- One half of the closed, split head of an air clamp. It guides a toggle and carries one end of the arm's shaft.
- Datums: x from the cylinder flange, y from the rod axis, z from the joint.
- Cylinder: two M8 bolts at y ±28.25, z 28.25, entering 11.3 mm; a 28 mm pilot, 5 mm long.
- Shaft at x 128.5, y 37: 40 mm thrust seat up to z 10.3, then a 37 × 16 mm needle bearing and a 33 mm cover disc. Bearing load up to 24 kN.
- Two-roller linkage: the pin's axis runs at y 2 from x 93.9 to 158.9 and reaches z 21.5. This half's roller presses a 2.3 mm track plate with 22 kN toward −y; the plate's back is at y −13.3. Its end tabs, 8 mm high and centred on the joint, reach from x 76 to 177.4.
- The rod end stops at x 172.4; an 8 mm release pin lies beyond, on the rod axis. Its collar, 11 mm across and 2 mm thick, travels 5 mm between x 175.4 and 182.4. The crank reaches z 9.2, and its 8 mm stop pin stands at x 110, y 55.5.
- Fixture: M10 and 10 mm dowels at x 26.5 and 71.5, y ±29.
- The other half: three M8 and three M6 screws, two 8 mm dowels.
- Spatter outside, grease inside. 1,500 a year.

The half needs a strong shell with little metal to remove. At 1,500 a year a drop forging in 42CrMo4 should repay its die. It is heat treated to 30 HRC, then milled inside and on its fits. The outside has 4 degrees of draft.

The roller channel is 22.3 mm deep, which clears the pin by 0.8 mm and leaves 3.2 mm under the 25.5 mm cheek. The crank's chamber is only 9.8 mm deep, so the metal around the shaft stays thick, except toward the roller channel: there only 3.3 mm is left beside the bearing. The links push the shaft the other way. The bearing seat is 36.98 mm for a press fit. It sees 24,000 / (37 × 16) = 41 MPa.

A recess in the cheek brings one M8 thread down to z 16. It ends near x 151, so behind the locked roller at x 158.9 there is still about 20 mm of steel, with only a dowel hole beside it.

Ears carry the cylinder bolts above the 27 mm mounting pads. The bearing seat and dowel holes are cut in one set-up, because the shaft's other bearing sits in the other half.

The model, in build123d:

```python
"""Upper housing."""

from functools import cache
from math import asin, cos, degrees, radians, sin, tan
from build123d import *

TAP_DRILL = {6: 5, 8: 6.8, 10: 8.5}
DRILL_POINT = 140
LEAD = 0.5  # lead-in chamfer
PRESS = 0.02  # interference of a pressed pin
TIE_SQUARE = 56.5
TIE_D = 8
TIE_POINTS = [(y * TIE_SQUARE / 2, z * TIE_SQUARE / 2) for y in (-1, 1) for z in (-1, 1)]
PILOT_D = 28
HEAD_PILOT_D = PILOT_D + 0.2  # each half has its own half of this bore, so it takes more play
DRAFT, BLEND, SEAM = 4, 2, 0.6
NECK_L, NECK_W, PAD_Z, NECK_EDGE = 86, 83, 27, 2
CHEEK_Z, CHEEK_EDGE = 25.5, 3
SHAFT_X, SHAFT_Y = 128.5, 37
BOSS_D, BOSS_Z = 44, 29
EAR_T, EAR_Z, EAR_IN, EAR_OUT, EAR_EDGE, RIB_Z = 14.5, 44, 21.5, 39.5, 2, 32
NOSE_L, BACK_Y, LOBE_X, LOBE_END, LOBE_Y, TAB_Y = 191, -34.5, 100, 179, 66.5, 25
NOSE = [(NECK_L - 10, BACK_Y, 0), (168, BACK_Y, 12), (NOSE_L, -17, 10), (NOSE_L, TAB_Y, 8),
        (LOBE_END, TAB_Y, 2), (LOBE_END, LOBE_Y, 32), (LOBE_X, LOBE_Y, 11),
        (LOBE_X, NECK_W / 2 - 1, 8), (NECK_L - 10, NECK_W / 2 - 1, 0)]
NOSE_PAD = [(168, -14, 4), (185, -14, 6), (185, 20, 6), (168, 20, 4)]
RECESS = [(103.5, -50, 7), (151, -50, 7), (151, -16, 7), (103.5, -16, 7)]
RECESS_Z, RECESS_EDGE = 16, 1.5
MOUNT_X, MOUNT_Y, MOUNT_D, MOUNT_THREAD = (26.5, 71.5), 29, 10, 18
MOUNT_TAPPED = [(MOUNT_X[0], MOUNT_Y), (MOUNT_X[1], -MOUNT_Y)]  # M10 side mounting
MOUNT_REAMED = [(MOUNT_X[0], -MOUNT_Y), (MOUNT_X[1], MOUNT_Y)]  # 10 H7 for the fixture's dowels
RECESS_SCREW, RECESS_M, RECESS_MOUTH = (144, -22), 8, 10.5
HEAD_SCREWS = {8: [(sum(MOUNT_X) / 2, -MOUNT_Y), (sum(MOUNT_X) / 2, MOUNT_Y)],
               6: [(96, 29), (157, 55), (180.5, 14.5)]}  # from below
SCREW_THREAD = 14.5
SCREW_DEPTH = 18
TIE_THREAD, TIE_DEPTH = 17, 19
DOWELS, DOWEL_D, DOWEL_L = [(12, 28), (165, -24)], 8, 20  # pressed into the upper half, a slip fit in the lower
STOP_BACK, STOP_UP = 18.5, 18.5  # stop pin, from the shaft
STOP_PIN = (SHAFT_X - STOP_BACK, SHAFT_Y + STOP_UP)
CHAMBER_Z, CHANNEL_X, CHANNEL_Y, PILOT_DEPTH, CORNER = 9.8, 8, -9.5, 14, 5.5
TRACK_Z, TRACK_PLAY, FLOOR_R = 22.3, 0.2, 0.5
TRACK_FROM = 87
TRACK_T = 2.3
TAB_L = 11
TAB_H = 8
TAB_SLOT_W = 2.5
NEEDLE_BEARING_OD = 37
NEEDLE_BEARING_W = 16
BEARING_SEAT = NEEDLE_BEARING_OD - 0.02
WASHER_SEAT = 40
WASHER_T = 1
WASHER_Z = 9.3
BEARING_Z, BEARING_LEAD = WASHER_Z + WASHER_T, 0.3
SHOULDER_Z = BEARING_Z + NEEDLE_BEARING_W
DISC_D = 33
DISC_Z = 27
LIP_D = 30.5
RELEASE_D = 8
RELEASE_COLLAR_T = 2
RELEASE_TRAVEL = 5
RELEASE_WALL = 3
RELEASE_POCKET_W, RELEASE_POCKET_Z, RELEASE_POCKET_R = 16, 6, 2.5
CRANK, LINK, PAST_CENTRE = 30, 32, 0.9
ROLLER_Y = 2  # the rollers run beside the rod's line, which leaves room for the track plate
ROLLER_D = 26
ROD_END_NOSE = 13.5
CRANK_CLOSED = -degrees(asin((SHAFT_Y - ROLLER_Y - LINK) / CRANK))  # the links stand square to the track


def crank_pin(angle):
    return SHAFT_X + CRANK * cos(radians(angle)), SHAFT_Y + CRANK * sin(radians(angle))


LOCKED_X = round(crank_pin(CRANK_CLOSED)[0] + LINK * sin(radians(PAST_CENTRE)), 1)
WALL_X = LOCKED_X + ROD_END_NOSE  # the rod end stops here
RELEASE_POCKET_X = (WALL_X + RELEASE_WALL, WALL_X + RELEASE_WALL + RELEASE_COLLAR_T + RELEASE_TRAVEL)
TRACK_Y = ROLLER_Y - ROLLER_D / 2  # the track plate's face takes the toggle's reaction
BED_Y, TRACK_TOP = TRACK_Y - TRACK_T, TRACK_Y + ROLLER_D + TRACK_PLAY
TRACK_TO = WALL_X - CORNER - 0.5
BED = [(CHANNEL_X, CHANNEL_Y, CORNER), (TRACK_FROM - 6, CHANNEL_Y, 1), (TRACK_FROM - 3.8, BED_Y, CORNER), (WALL_X, BED_Y, CORNER)]
TRACK = [*BED, (WALL_X, TRACK_TOP, CORNER), (CHANNEL_X, TRACK_TOP, CORNER)]
CHAMBER = [*BED,
           *[(SHAFT_X + x, SHAFT_Y + y, r) for x, y, r in [
               (WALL_X - SHAFT_X, 8, 13), (23, 13.5, 3), (16.5, 25.5, 16), (-16, 25.5, CORNER),
               (-16, 13.5, 3), (-21, 7, 8), (-21, -10, 10), (-42, TRACK_TOP - SHAFT_Y, 10)]],
           (CHANNEL_X, TRACK_TOP, CORNER)]
TAB_SLOT = [(x, BED_Y + TAB_SLOT_W / 2) for x in (TRACK_FROM - TAB_L - 0.2, TRACK_TO + TAB_L + 0.2)]
TAB_SLOT_Z = TAB_H / 2 + 0.2


def outline(corners, plane=Plane.XY):
    """A polygon of (x, y, corner radius)."""
    with BuildSketch(plane) as sketch:
        Polygon(*[c[:2] for c in corners], align=None)
        for x, y, radius in corners:
            if radius:
                fillet(sketch.vertices().sort_by_distance((x, y, 0))[0], radius)
    return sketch.sketch


def box_corners(x0, x1, y0, y1, radius):
    return [(x0, y0, radius), (x1, y0, radius), (x1, y1, radius), (x0, y1, radius)]


def section(points):
    """Half a section through the z axis, from (diameter, z)."""
    with BuildSketch(Plane.XZ) as sketch:
        Polygon(*[(d / 2, z) for d, z in points], align=None)
    return sketch.sketch


def turned(points):
    with BuildPart() as part:
        revolve(section(points), Axis.Z)
    return part.part


def hole(*steps, mouth=0, point=True):
    """A hole down from z = 0: steps of (diameter, depth), a 90 degree mouth and the drill's point."""
    first, (last, depth) = steps[0][0], steps[-1]
    mouth = mouth or first + 2 * LEAD
    points, top = [(0, 1), (mouth + 2, 1)], -(mouth - first) / 2
    for d, deep in steps:
        points += [(d, top), (d, -deep)]
        top = -deep
    tip = last / 2 / tan(radians(DRILL_POINT / 2)) if point else 0
    return turned([*points, (0, -depth - tip)])


def tapped(m, thread, depth, mouth=0):
    return hole((m, thread), (TAP_DRILL[m], depth), mouth=mouth)


def top_edges(shape):
    return shape.faces().sort_by(Axis.Z)[-1].edges()


def plateau(corners, z0, z1, edge, draft=DRAFT):
    """A drafted block with rounded upper edges."""
    with BuildPart() as block:
        extrude(outline(corners, Plane.XY.offset(z0)), z1 - z0, taper=draft)
        if edge:
            fillet(top_edges(block.part), edge)
    return block.part


BEHIND = -12  # the forged shapes run past the flange, which is faced


@cache
def forging():
    """The outside of the upper half."""
    with BuildPart() as recess:
        extrude(outline(RECESS, Plane.XY.offset(RECESS_Z)), BOSS_Z - RECESS_Z, taper=-DRAFT)
        fillet(recess.faces().sort_by(Axis.Z)[0].edges(), EAR_EDGE)
    with BuildPart() as half:
        add(plateau(NOSE, 0, CHEEK_Z, CHEEK_EDGE))
        add(plateau(box_corners(BEHIND, NECK_L, -NECK_W / 2, NECK_W / 2, 5), 0, PAD_Z, NECK_EDGE))
        fillet([edge for edge in half.edges(Select.NEW) if edge.center().Z > 1], BLEND)
        add(plateau(NOSE_PAD, CHEEK_Z, PAD_Z, 0, 30))
        with Locations((SHAFT_X, SHAFT_Y, CHEEK_Z)):
            Cone(BOSS_D / 2 + 1, BOSS_D / 2 - 1, BOSS_Z - CHEEK_Z, align=(Align.CENTER, Align.CENTER, Align.MIN))
        cheek = half.faces().filter_by(Plane.XY).filter_by_position(Axis.Z, CHEEK_Z - 0.1, CHEEK_Z + 0.1)[0]
        fillet(cheek.inner_wires().edges(), BLEND)
        add(plateau(box_corners(BEHIND + 1, EAR_T - 1, -EAR_IN - 6, EAR_IN + 6, 3), PAD_Z - 3, RIB_Z, EAR_EDGE))
        for y0, y1 in [(EAR_IN, EAR_OUT), (-EAR_OUT, -EAR_IN)]:
            add(plateau(box_corners(BEHIND + 2, EAR_T, y0, y1, 3), PAD_Z - 3, EAR_Z, EAR_EDGE))
        pad = half.faces().filter_by(Plane.XY).filter_by_position(Axis.Z, PAD_Z - 0.1, PAD_Z + 0.1).sort_by(SortBy.AREA)[-1]
        fillet(pad.edges().filter_by_position(Axis.X, 0, EAR_T), BLEND)
        add(recess.part, mode=Mode.SUBTRACT)
        fillet(half.edges(Select.NEW).filter_by_position(Axis.Z, CHEEK_Z - 0.1, CHEEK_Z + 0.1), RECESS_EDGE)
        with BuildSketch(Plane.XZ):
            Polygon((EAR_EDGE, EAR_Z + 0.5), (BEHIND, EAR_Z + 0.5), (BEHIND, EAR_Z + 0.5 + BEHIND - EAR_EDGE), align=None)
        extrude(amount=NECK_W, both=True, mode=Mode.SUBTRACT)
    return half.part


def bearing_bore(*beyond):
    """Section of the seats for thrust washer and needle bearing, and of what lies beyond their shoulder."""
    return [(0, 0), (WASHER_SEAT, 0), (WASHER_SEAT, BEARING_Z), (BEARING_SEAT + 2 * BEARING_LEAD, BEARING_Z),
            (BEARING_SEAT, BEARING_Z + BEARING_LEAD), (BEARING_SEAT, SHOULDER_Z), *beyond, (0, BOSS_Z)]


JOINT_FACE = Rot(180, 0, 0)  # turns a hole to enter from the joint face
DOWEL_DEPTH = DOWEL_L / 2 + 1
PRESSED_HOLE = DOWEL_D - PRESS
RELEASE_POCKET = box_corners(*RELEASE_POCKET_X, -RELEASE_POCKET_W / 2, RELEASE_POCKET_W / 2, RELEASE_POCKET_R)


def housing_half(dowel_hole):
    """What both halves have in common, drawn as the upper one. They are forged, and quenched and tempered to 30 HRC."""
    flange = Plane(origin=(0, 0, 0), x_dir=(0, 1, 0), z_dir=(-1, 0, 0))
    nose = Plane.YZ.offset(NOSE_L)
    with BuildPart() as half:
        add(forging())
        split(bisect_by=Plane.YZ)
        chamfer(half.faces().sort_by(Axis.Z)[0].edges().filter_by_position(Axis.X, 1, NOSE_L + 1), SEAM)
        add(plateau(CHAMBER, 0, CHAMBER_Z, FLOOR_R, 0), mode=Mode.SUBTRACT)
        add(plateau(TRACK, 0, TRACK_Z, FLOOR_R, 0), mode=Mode.SUBTRACT)
        with BuildSketch():
            SlotArc(Edge.make_line(*TAB_SLOT), TAB_SLOT_W)
        extrude(amount=TAB_SLOT_Z, mode=Mode.SUBTRACT)
        extrude(outline(RELEASE_POCKET), RELEASE_POCKET_Z, mode=Mode.SUBTRACT)
        with Locations(nose):
            Hole(RELEASE_D / 2, NOSE_L - WALL_X)
        with Locations(flange):
            add(hole((HEAD_PILOT_D, PILOT_DEPTH), point=False), mode=Mode.SUBTRACT)
            with Locations(*[(y, z) for y, z in TIE_POINTS if z < 0]):
                add(tapped(TIE_D, TIE_THREAD, TIE_DEPTH), mode=Mode.SUBTRACT)
        with Locations(*[Pos(x, y) * JOINT_FACE for x, y in [*DOWELS, STOP_PIN]]):
            add(hole((dowel_hole, DOWEL_DEPTH)), mode=Mode.SUBTRACT)
        with Locations(*[(x, y, PAD_Z) for x, y in MOUNT_TAPPED]):
            add(tapped(MOUNT_D, MOUNT_THREAD, PAD_Z), mode=Mode.SUBTRACT)
        with Locations(*[(x, y, PAD_Z) for x, y in MOUNT_REAMED]):
            add(hole((MOUNT_D, PAD_Z)), mode=Mode.SUBTRACT)
    return half.part


with BuildPart() as half:
    add(housing_half(PRESSED_HOLE))
    with Locations((SHAFT_X, SHAFT_Y)):
        add(turned(bearing_bore((LIP_D, SHOULDER_Z), (LIP_D, DISC_Z), (DISC_D, DISC_Z), (DISC_D, BOSS_Z - BEARING_LEAD),
                                (DISC_D + 2 * BEARING_LEAD, BOSS_Z))), mode=Mode.SUBTRACT)
    for m, points in HEAD_SCREWS.items():
        with Locations(*[Pos(x, y) * JOINT_FACE for x, y in points]):
            add(tapped(m, SCREW_THREAD, SCREW_DEPTH), mode=Mode.SUBTRACT)
    with Locations((*RECESS_SCREW, RECESS_Z)):
        add(hole((RECESS_M, RECESS_Z), mouth=RECESS_MOUTH), mode=Mode.SUBTRACT)

result = half.part
```
